Neighbouring cable compartments in a switchgear cabinet need a dividing wall, 600 a year. It also holds the front posts. x is measured from the joint between the bays, y back from the cabinet's front, z up from the ground.

- Floor: top at z 26, from y 64 back. In front of it the plinth runs through all bays as an open trough, inside from y 4 to 62, with its bottom at z 2 and a lip at z 94 back to y 22.
- Rear wall: front face at y 394, up to z 495, with 3.8 mm screw holes at x −14, z 98 and 441.
- Gas tank, lowered in afterwards: underside at z 495 behind its front face at y 392; from z 675 up it juts forward over the wall, to y 245.
- An earth bar comes down with the tank and crosses the joint at y 275 to 305, z 646 to 651.
- Posts and sills of the two bays leave a 2 mm gap at the joint. Their 4.9 mm holes: posts at y 50, z 130 and 630; sills at z 660, y 100 and 199.
- Front covers lie at y 22.
- Load from the posts: a quarter of a 60 kg relay box, 150 N.
- Indoor air, some condensation.

What is wanted is a flat wall that fills a 2 mm gap and lets a tank with its earth bar come down over it. Laser-cut, folded 2 mm galvanised sheet does this.

A flange at the bottom, 308 mm long, is spot welded to the floor. A flange at the rear, 408 mm high, has two 5.5 mm holes for screws into the rear wall. It ends at z 492, just below the tank. Above it the wall stops 4 mm short of the tank's face, and its top edge is 2 mm below the part of the tank that juts forward.

The notch for the earth bar is 36 mm wide and open at the top, so the bar drops in with 3 mm free on each side and 2 mm below.

Above the bar the notch by itself leaves an opening 36 mm wide and 673 − 651 = 22 mm high. A finger passes it, and the next compartment can be live at 12 kV while this one is open; no opening here may pass a 12.5 mm ball. So the wall has two more 4.9 mm holes, at z 660, y 260 and 320. Once the tank is in, a 2 mm plate of 80 × 20 mm with the same two holes is riveted there over the notch, from z 653 to 673. That leaves 653 − 651 = 2 mm above the bar.

The ball also passes at the wall's front foot, through the plinth: 31 − 2 = 29 mm are open below the wall and 24 − 4 = 20 mm in front of it. An L-shaped 2 mm plate must close the plinth at each joint, from y 4 to 56 between z 5 and 25, and from y 4 to 21 on up to z 91. It goes in after the floor and before the posts, and a 15 mm flange on it is riveted to the plinth's front. The plinth's designer is asked for this plate and for its rivet holes.

Rivets pass through post, wall and post together. The posts' 150 N on two of them presses the holes with 150 / (2 × 4.9 × 2) = 8 MPa.

Two slots of 32 × 4 mm and nine 6 mm holes are cut as well.

The model, in CadQuery, is the wall alone, with the holes for its cover plate; both plates are parts of their own:

```python
"""Partition."""

import cadquery as cq

CLEAR = {4: 4.5, 5: 5.5, 6: 6.6, 8: 9, 10: 11, 12: 13}  # the hole that passes each screw
SHEET, RELIEF, TAB = 2, 5, 26
BEND_RADIUS = {0.8: 0.8, 1: 1, 2: 2, 3: 4, 4: 5, 5: 7, 8: 10}  # by thickness
SLOT_W = 4
PARTITION_FLANGE_Z, PARTITION_SLOTS = 84, [(184, 337), (172, 188)]
PARTITION_HOLES = [*[(254, z) for z in (189, 203, 252, 266)], (176, 484), (206, 484), (191, 435), (206, 188), (345, 59)]
RIVET_HOLE = 4.9
FLOOR_Y = 64
FLOOR_Z = 26
POST_Y = 22
POST_RIVET_Y = 50
POST_RIVETS = (130, 630)
SILL_RIVETS = [(100, 660), (199, 660)]
NOTCH_RIVETS = [(260, 660), (320, 660)]  # for the plate that covers the notch once the tank is in
PARTITION_SCREWS = [(-14, 98), (-14, 441)]
TANK_FLOOR = 495
STEP_Y = 392
STEP_Z = 675
EARTH_Y = 290
EARTH_Z = 681
EARTH_BAR = 5
EARTH_W = 30
EARTH_PIN_FOOT = 30

face, rear = SHEET / 2, STEP_Y + SHEET
inner = BEND_RADIUS[SHEET]
outer = inner + SHEET

# Flat sheet, notched around the earth bar
wall = (
    cq.Workplane("XY", origin=(-face, POST_Y + SHEET, FLOOR_Z + RELIEF))
    .box(
        SHEET,
        rear - RELIEF - 1 - (POST_Y + SHEET),
        STEP_Z - SHEET - (FLOOR_Z + RELIEF),
        centered=False,
    )
)
notch = (
    cq.Workplane("YZ", origin=(0, EARTH_Y, EARTH_Z))
    .rect(EARTH_W + 6, 2 * (EARTH_PIN_FOOT + EARTH_BAR + 2))
    .extrude(SHEET, both=True)
)

# Folded flange at the rear
rear_flange = (
    cq.Workplane("XY", origin=(0, 0, PARTITION_FLANGE_Z))
    .moveTo(face, rear - 40)
    .lineTo(face, rear - outer)
    .tangentArcPoint((face - outer, rear), relative=False)
    .lineTo(-TAB, rear)
    .lineTo(-TAB, rear - SHEET)
    .lineTo(-face - inner, rear - SHEET)
    .tangentArcPoint((-face, rear - SHEET - inner), relative=False)
    .lineTo(-face, rear - 40)
    .close()
    .extrude(TANK_FLOOR - 3 - PARTITION_FLANGE_Z)
)

# Folded flange on the floor
floor_flange = (
    cq.Workplane("XZ", origin=(0, FLOOR_Y + 10, 0))
    .moveTo(-face, FLOOR_Z + 40)
    .lineTo(-face, FLOOR_Z + outer)
    .tangentArcPoint((-face + outer, FLOOR_Z), relative=False)
    .lineTo(TAB, FLOOR_Z)
    .lineTo(TAB, FLOOR_Z + SHEET)
    .lineTo(face + inner, FLOOR_Z + SHEET)
    .tangentArcPoint((face, FLOOR_Z + SHEET + inner), relative=False)
    .lineTo(face, FLOOR_Z + 40)
    .close()
    .extrude(-(rear - 12 - (FLOOR_Y + 10)))
)

wall = wall.cut(notch).union(rear_flange).union(floor_flange)

# Rivet holes, slots and holes through the sheet
rivets = (
    cq.Workplane("YZ")
    .pushPoints([*SILL_RIVETS, *NOTCH_RIVETS, *[(POST_RIVET_Y, z) for z in POST_RIVETS]])
    .circle(RIVET_HOLE / 2)
    .extrude(SHEET, both=True)
)
slots = cq.Workplane("YZ").pushPoints(PARTITION_SLOTS).rect(32, SLOT_W).extrude(SHEET, both=True)
holes = cq.Workplane("YZ").pushPoints(PARTITION_HOLES).circle(6 / 2).extrude(SHEET, both=True)

# Screw holes through the rear flange
screws = (
    cq.Workplane("XZ", origin=(0, rear, 0))
    .pushPoints(PARTITION_SCREWS)
    .circle(CLEAR[5] / 2)
    .extrude(2 * SHEET, both=True)
)

result = wall.cut(rivets).cut(slots).cut(holes).cut(screws)
```
